The lower half of a drone's folding arm also stands on the ground. Datum: the hinge axis in the seam with the upper half, x toward the rotor, z up; the ground is at z −34.5. The hinge bore is 5.15 mm, 2.8 mm deep below z −3.7. Beside it a sprung nose (7.5 N/mm, flanks 45° and 42° to the tangent, meeting 4.45 mm from the axis when free) must hold the arm from bearings 210.5° and 100.5° against 17 N mm. Inside lie a motor, 8 × 16 mm, on the seam from x 45.1; under it, at x 54.4, a self-adhesive rubber pad, 7.5 × 6 × 1 mm, which keeps it from turning; a lamp board, 10 × 6.4 mm, at x 35, which should glow through; and at x 72.5 a gear reaching z −3.3 and a 4 × 2 mm bush below z −3.45. Screws, 1.4 × 4 mm, enter the upper half at (14, 0) and (61, ±8.2); it has 1.75 mm dowel holes at (64, ±8.5). The 117 g aircraft may fall 1 m. Yearly need: 300,000.

I mould arm half and leg as one piece in frosted ABS, so the lamp shows and no joint can work loose at landing. The leg tapers from 6.6 to 4.4 mm and is hollow: its core runs on below the bush seat and leaves a wall of 1.65 mm at the top and about 1 mm at the foot, which avoids a sink mark. Whether it survives the 1 m fall must be tested.

The root has two notches with their bottoms 4.8 mm from the axis. The nose would go to 4.45 mm, so it still presses with 0.35 × 7.5 = 2.6 N and takes up play. The notch flanks match the nose.

Four ribs stiffen the pod's floor and stop at z −3.8, 0.5 mm under the gear. The rubber pad lies between two cradle ribs and carries the motor: squeezed to 0.65 mm, it holds the can 0.1 mm off the ribs and presses it against the upper half. Two low rests carry the lamp board. Dowels of 1.6 mm align the pod, and each screw clamps 1.2 mm of plastic: one head is sunk in the root, and two lie under flat lugs beside the pod.

CAD program (FreeCAD, mm):

```python
"""Front left cover."""

import math
import FreeCAD as App
import Part
from FreeCAD import Vector


def both_sides(half):
    """A symmetric outline from its corners on +x."""
    return list(half) + [(-x, y) for x, y in reversed(half) if x > 0]


DRAFT = 1
WALL = 1.05
TIGHT = 0.03  # on the diameter, for the bush's press fit
LEAD_IN = 0.3
SCREW_HEAD, SCREW_CLEAR = 2.7, 1.6
HINGE_Z, ARM_LENGTH, SWEEP, FOLD = 34.5, 72.5, -30.5, 110
STEP, SKEW, HALF_WIDTH, FOOT_D = 16, 0.5, 6.3, 4.4
ROOT_R, ROOT_HALF = 5.5, 3.5
BEAM_HALF, NECK_HALF_WIDTH, RAMP = 5.7, 5.3, 4
POD_R, POD_HALF, POD_EDGE = 11.4, 6, 1.5
TIP_RIB_ANGLES = (-25, 0, 25)  # at the pod's tip
LEG_D = 6.6
TRUNNION_D = 5
TRUNNION_LENGTH = 3
TRUNNION_CORE = 2
WIRE_SLOT = 1.7
ROOT_SCREW_X, ROOT_BOSS_D = 14, 4.8
SCREW_SEAT = -1.2
LUG_BACK, LUG_Y, LUG_D = 11.5, 8.2, 3.8
DOWEL_BACK, DOWEL_Y, DOWEL_D, POD_RIB_TOP = 8.5, 8.5, 1.6, -3.8
DETENT_DEPTH = 0.7
DETENT_FLANKS = (45, 42)
LAMP_BACK, LAMP_Z, LAMP_RESTS = 37.5, -3.2, (-1, 3.3)
LAMP_BOARD_WIDTH = 6.4
MOTOR_D = 8
MOTOR_LENGTH = 16
MOTOR_BACK, CRADLE_BACKS, MOTOR_END_PLAY = 11.4, (13.4, 22.8), 0.15  # from the rotor shaft
CRADLE_PLAY = 0.1  # all of it under the can, which the pad lifts onto its axis
BUSH_D = 4
BUSH_LENGTH = 2
BUSH_PROUD = 0.15
BUSH_SEAT = 3.45  # the inner face, below the seam


def polar(r, degrees, at=(0, 0)):
    return at[0] + r * math.cos(math.radians(degrees)), at[1] + r * math.sin(math.radians(degrees))


def lean(height, draft=DRAFT):
    return abs(height) * math.tan(math.radians(draft))


def rect(x0, x1, y0, y1):
    return [(x0, y0), (x1, y0), (x1, y1), (x0, y1)]


def contour(corners, z=0, inset=0):
    """A wire at height z through corners (x, y) or (x, y, radius), drawn in by inset."""
    if sum(a[0] * b[1] - a[1] * b[0] for a, b in zip(corners, [*corners[1:], corners[0]])) < 0:
        corners = corners[::-1]
    points, ends = [Vector(c[0], c[1], z) for c in corners], []
    for k, corner in enumerate(corners):
        u = (points[k] - points[k - 1]).normalize()
        v = (points[(k + 1) % len(points)] - points[k]).normalize()
        turn = math.atan2(u.cross(v).z, u.dot(v))
        inward = Vector(0, 0, 1).cross(u + v).normalize()
        tip = points[k] + inward * (inset / math.cos(turn / 2))
        if len(corner) == 3:
            r = max(corner[2] - math.copysign(1, turn) * inset, 0.15)
            back = r * abs(math.tan(turn / 2))
            bulge = math.copysign(r / math.cos(turn / 2) - r, turn)
            ends.append((tip - u * back, tip + inward * bulge, tip + v * back))
        else:
            ends.append((tip,))
    edges = []
    for here, ahead in zip(ends, [*ends[1:], ends[0]]):
        if len(here) == 3:
            edges.append(Part.Arc(*here).toShape())
        edges.append(Part.LineSegment(here[-1], ahead[0]).toShape())
    return Part.Wire(edges)


def prism(corners, z0, z1, draft=DRAFT):
    """The outline from z0 to z1, narrowing on the way by the draft."""
    return Part.makeLoft([contour(corners, z0), contour(corners, z1, lean(z1 - z0, draft))], True, True)


def turned(profile, spots=((0, 0),)):
    """A profile (r, z) or (r, z, corner radius), revolved about z at each spot."""
    face = Part.Face(contour(profile))
    face.rotate(Vector(0, 0, 0), Vector(0, 1, 1), 180)  # upright, on the -x side
    solid = face.revolve(Vector(0, 0, 0), Vector(0, 0, 1), 360)
    return [solid.translated(Vector(x, y, 0)) for x, y in spots]


def posts(spots, d, z0, z1, draft=0.6):
    """Bosses of diameter d at their free end z1, standing on z0."""
    return turned([(0, z0), (d / 2 + lean(z1 - z0, draft), z0), (d / 2, z1), (0, z1)], spots)


def holes(spots, d, mouth, bottom, draft=0.0, lead_in=0.0):
    """Cores for holes of diameter d at their mouth."""
    rim = [(d / 2, mouth)]
    if lead_in:
        rim = [(d / 2 + lead_in, mouth), (d / 2, mouth + math.copysign(lead_in, bottom - mouth))]
    return turned([(0, mouth), *rim, (d / 2 - lean(bottom - mouth, draft), bottom), (0, bottom)], spots)


def strip(start, end, width):
    """The outline of a rib or slot between two points."""
    way = math.degrees(math.atan2(end[1] - start[1], end[0] - start[0]))
    return [polar(width / 2, way + turn, at) for at, turn in ((start, 90), (start, -90), (end, -90), (end, 90))]


def rod(d, x0, x1, z):
    """A cylinder along x."""
    return Part.makeCylinder(d / 2, x1 - x0, Vector(x0, 0, z), Vector(1, 0, 0))


def beam(wall=0):
    """The lower half of the faceted beam, from inside the root to the pod; with wall, the room in it."""
    bevel = 0.9 - wall / 2
    rows = [(STEP - RAMP / 2 + wall / 2, ROOT_R - 0.3, ROOT_HALF - 0.3, SKEW),
            (STEP + RAMP / 2 + wall / 2, HALF_WIDTH, BEAM_HALF, SKEW),
            (ARM_LENGTH - POD_R + 3, NECK_HALF_WIDTH, BEAM_HALF, 0)]
    sections = []
    for x, half, high, skew in rows:
        half, high = half - wall, high - wall
        side = [(half, 0), (half - lean(high, 1.5), high - bevel), (half - lean(high, 1.5) - bevel, high)]
        outline = both_sides(side)
        outline += [(y, -z) for y, z in reversed(outline[1:-1])]
        points = [Vector(x + skew * y, y, -z) for y, z in outline]
        sections.append(Part.makePolygon(points + [points[0]]))
    below_seam = Part.makeBox(ARM_LENGTH, 2 * POD_R, POD_R, Vector(0, -POD_R, -POD_R))
    return Part.makeLoft(sections, True, True).common(below_seam)


def root(wall=0):
    """The lower half of the slim root, round about the hinge; with wall, the room in it."""
    end, sections = STEP + RAMP / 2 + wall, []
    for z, inset in ((0, 0), (ROOT_HALF - wall - 0.6, lean(ROOT_HALF)), (ROOT_HALF - wall, 0.6)):
        r, z = ROOT_R - 1.4 * wall - inset, -z
        corners = [Vector(0, -r, z), Vector(end - SKEW * r, -r, z), Vector(end + SKEW * r, r, z), Vector(0, r, z)]
        edges = [Part.LineSegment(a, b).toShape() for a, b in zip(corners, corners[1:])]
        edges.append(Part.Arc(corners[3], Vector(-r, 0, z), corners[0]).toShape())
        sections.append(Part.Wire(edges))
    return Part.makeLoft(sections, True, True)


pod = [(ARM_LENGTH, 0)]
lug_spots = [(ARM_LENGTH - LUG_BACK, y) for y in (LUG_Y, -LUG_Y)]
dowel_spots = [(ARM_LENGTH - DOWEL_BACK, y) for y in (DOWEL_Y, -DOWEL_Y)]
arm_screw_spots = [(ROOT_SCREW_X, 0), *lug_spots]


def arm_half():
    """Skin, motor cradles, bush seat and trunnion."""
    seat, end = BUSH_SEAT + BUSH_PROUD, ROOT_HALF + TRUNNION_LENGTH
    skin = [(0, 0), (POD_R, 0), (POD_R - lean(POD_HALF), -POD_HALF, POD_EDGE), (0, -POD_HALF)]
    hollow = [(0, 0), (POD_R - WALL, 0), (POD_R - WALL - lean(POD_HALF), -POD_HALF + WALL, POD_EDGE - WALL),
              (BUSH_D / 2 + WALL + 0.1, -POD_HALF + WALL), (BUSH_D / 2 + WALL, -seat), (0, -seat)]
    motor_face = ARM_LENGTH - MOTOR_BACK + MOTOR_END_PLAY
    motor_tail = ARM_LENGTH - MOTOR_BACK - MOTOR_LENGTH - MOTOR_END_PLAY
    cradles = [ARM_LENGTH - back for back in CRADLE_BACKS] + [motor_face + 0.6, motor_tail - 0.6]

    room = root(WALL).fuse(beam(WALL))
    room = room.cut([prism(rect(x - 0.63, x + 0.63, -POD_R, POD_R), -BEAM_HALF, 0, 0.6) for x in cradles])
    room = room.cut(posts([(0, 0)], 2 * ROOT_R - 2, -ROOT_HALF, -WIRE_SLOT))  # a thick floor under the trunnion
    room = room.cut(posts([(ROOT_SCREW_X, 0)], ROOT_BOSS_D, -BEAM_HALF, 0))
    room = room.fuse(turned(hollow, pod)).removeSplitter()

    half = root().fuse(beam())
    half = half.fuse(turned(skin, pod))
    half = half.fuse(posts([polar(POD_R - 1, angle, pod[0]) for angle in TIP_RIB_ANGLES], 2.8, 0, -(POD_HALF - 2), DRAFT))
    lug_x, lug_y = ARM_LENGTH - LUG_BACK - LUG_D / 2, LUG_Y + LUG_D / 2
    half = half.fuse(prism([(lug_x, -lug_y, LUG_D / 2), (ARM_LENGTH - 4, -lug_y), (ARM_LENGTH - 4, lug_y),
                            (lug_x, lug_y, LUG_D / 2)], 0, SCREW_SEAT))
    trunnion = [(0, 0), (TRUNNION_D / 2, 0), (TRUNNION_D / 2, -end + LEAD_IN), (TRUNNION_D / 2 - LEAD_IN, -end), (0, -end)]
    half = half.fuse(turned(trunnion)).removeSplitter()
    half = half.cut(room)
    half = half.cut(holes([(0, 0)], TRUNNION_CORE, -end, -(ROOT_HALF + 0.6), 3))
    half = half.cut(rod(MOTOR_D + CRADLE_PLAY, motor_tail, motor_face, -CRADLE_PLAY / 2))
    half = half.cut(rod(MOTOR_D - 2.6, motor_tail - 2, motor_face + 3, 0))
    return half.cut(holes(pod, BUSH_D - TIGHT, -seat, -(BUSH_SEAT + BUSH_LENGTH), lead_in=0.2))


def arm_cover():
    floor, under_bush = -HINGE_Z, -BUSH_SEAT - BUSH_LENGTH
    lamp_x = ARM_LENGTH - LAMP_BACK
    cover = arm_half()
    # A hollow leg under the pod
    cover = cover.fuse(turned([(0, -POD_HALF + 0.3), (LEG_D / 2, -POD_HALF + 0.3), (FOOT_D / 2, floor, 0.8), (0, floor)], pod))
    cover = cover.cut(holes(pod, BUSH_D - 0.7, under_bush, floor + WALL, DRAFT))
    cover = cover.fuse([prism(strip(polar(BUSH_D / 2 + 0.5, angle, pod[0]), polar(POD_R - 0.8, angle, pod[0]), 1),
                              -POD_HALF + 0.8, POD_RIB_TOP) for angle in range(45, 360, 90)])
    cover = cover.fuse(turned([(0, 0), (DOWEL_D / 2, 0), (DOWEL_D / 2 - 0.02, 1.4), (DOWEL_D / 2 - 0.2, 1.6), (0, 1.6)],
                              dowel_spots))
    cover = cover.cut(holes([(ROOT_SCREW_X, 0)], SCREW_HEAD + 0.35, -BEAM_HALF, SCREW_SEAT, DRAFT))
    cover = cover.cut(holes(arm_screw_spots, SCREW_CLEAR, 0, SCREW_SEAT))
    cover = cover.fuse([prism(rect(lamp_x + x - 0.5, lamp_x + x + 0.5, -LAMP_BOARD_WIDTH / 2, LAMP_BOARD_WIDTH / 2),
                              -BEAM_HALF + 0.5, LAMP_Z) for x in LAMP_RESTS])
    # Detent notches, for the arm open and folded
    to_root, to_tip = DETENT_FLANKS
    for angle in (180 - SWEEP, 180 - SWEEP - FOLD):
        apex = polar(ROOT_R - DETENT_DEPTH, angle)
        notch = [apex, polar(2, angle + 90 - to_root, apex), polar(2, angle - 90 + to_tip, apex)]
        cover = cover.cut(prism(notch, -ROOT_HALF - 0.1, 0, 0.6))
    return cover.removeSplitter()


result = arm_cover()
Part.show(result)
```
